On a bakery belt, dough portions are rolled into logs under a fixed plate. Design that plate. Logs are 34 to 41 mm thick when finished, arrive thicker, and must turn at least twice.

Four parallel arms carry the plate, two at each of two stations 190 mm apart along the belt. The arms' outer faces are 111 mm apart, and 8 mm pins stick out of them to 120 mm overall. As the arms swing, the pins' axis moves from 31 to 56 mm above the belt. Only the downstream pair is locked at the chosen height; the upstream pair swings freely and is held by the plate. The gap under the plate must cover 30 to 42 mm.

Guides stand 122 mm apart, one on each side. Downstream, a cutter begins 25 mm past the last pins. The arms' hubs reach down to 56 mm above the belt.

The belt slips at 500 N, so the dough cannot drag harder than that. Dough sticks and is washed off daily. 100 a year.

A 41 mm log needs 2 × π × 41 = 258 mm to turn twice. The flat part is 295 mm long and ends 15 mm past the last pins, clear of the cutter. Upstream, another 35 mm is turned up by 16 mm to lead thick portions in.

The plate is 2 mm stainless 304, laser cut and folded. Four ears, each 24 mm long, are bent up outside the arms with 0.5 mm of play. Their 8.3 mm holes lie 12.4 mm above the underside, which gives gaps of 19 to 44 mm. Over the ears the plate is 116 mm wide, 3 mm clear of each guide.

Between the ears it is 102 mm wide. Its edge then lies 2.5 mm inside the start of the bends, so the ears fold without relief cuts. The cost is that 10 mm at each end of the log is not pressed.

The upstream arms swing freely, so the two downstream pins take nearly all the drag: up to 250 N each, about 16 MPa in the holes.

The model, in CadQuery:

```python
"""Pressure plate.

z is measured from the plate's underside, not from the belt, and x from the
machine cabinet's right side; the belt runs toward -x. BED_Z and PIVOT_Z are
heights above the floor.
"""

from math import atan2, cos, degrees, radians, sin, tan
import cadquery as cq

BEND_R = {1: 1, 1.5: 1.6, 2: 2.5, 3: 4, 8: 13}
T = 2
BED_Z = 792
BELT_T = 2.5
BELT_Z = BED_Z + BELT_T
PIVOT_X = (-1430, -1240)
PIVOT_Z = 866
ARM_L = 45
ARM_WAY = 208
GAP = 38
PLATE_W = 116


def polar(r, angle, start=(0, 0)):
    return start[0] + r * cos(radians(angle)), start[1] + r * sin(radians(angle))


ARM_END = polar(ARM_L, ARM_WAY)

y, pin = (PLATE_W - T) / 2, PIVOT_Z + ARM_END[1] - BELT_Z - GAP
r = BEND_R[T]

# Plate with its raised lead-in
rise = degrees(atan2(17 - T / 2, 1190 - 1155))
miter = T / 2 * tan(radians(rise / 2))
under, over = (-1190 + miter, 0), (-1190 - miter, T)
plate = (
    cq.Workplane("XZ")
    .polyline([
        (-1485, 0),
        under,
        polar(T / 2, rise - 90, (-1155, 17)),
        polar(T / 2, rise + 90, (-1155, 17)),
        over,
        (-1485, T),
    ])
    .close()
    .extrude(y - 6, both=True)
    .edges(cq.selectors.NearestToPointSelector((over[0], 0, over[1])))
    .fillet(r)
    .edges(cq.selectors.NearestToPointSelector((under[0], 0, under[1])))
    .fillet(r + T)
)

# U-shaped bracket, bent up on both sides of the plate
inside = (
    cq.Workplane("XY", origin=(0, 0, T))
    .box(24, PLATE_W - 2 * T, pin + 8, centered=(True, True, False))
    .edges("|X and <Z")
    .fillet(r)
)
bracket = (
    cq.Workplane("XY")
    .box(24, PLATE_W, pin + 8, centered=(True, True, False))
    .edges("|X and <Z")
    .fillet(r + T)
    .cut(inside)
)

for x in PIVOT_X:
    plate = plate.union(bracket.translate((x + ARM_END[0], 0, 0)))

pin_holes = (
    cq.Workplane("XZ")
    .pushPoints([(x + ARM_END[0], pin) for x in PIVOT_X])
    .circle(8.3 / 2)
    .extrude(PLATE_W / 2, both=True)
)

result = plate.cut(pin_holes)
```
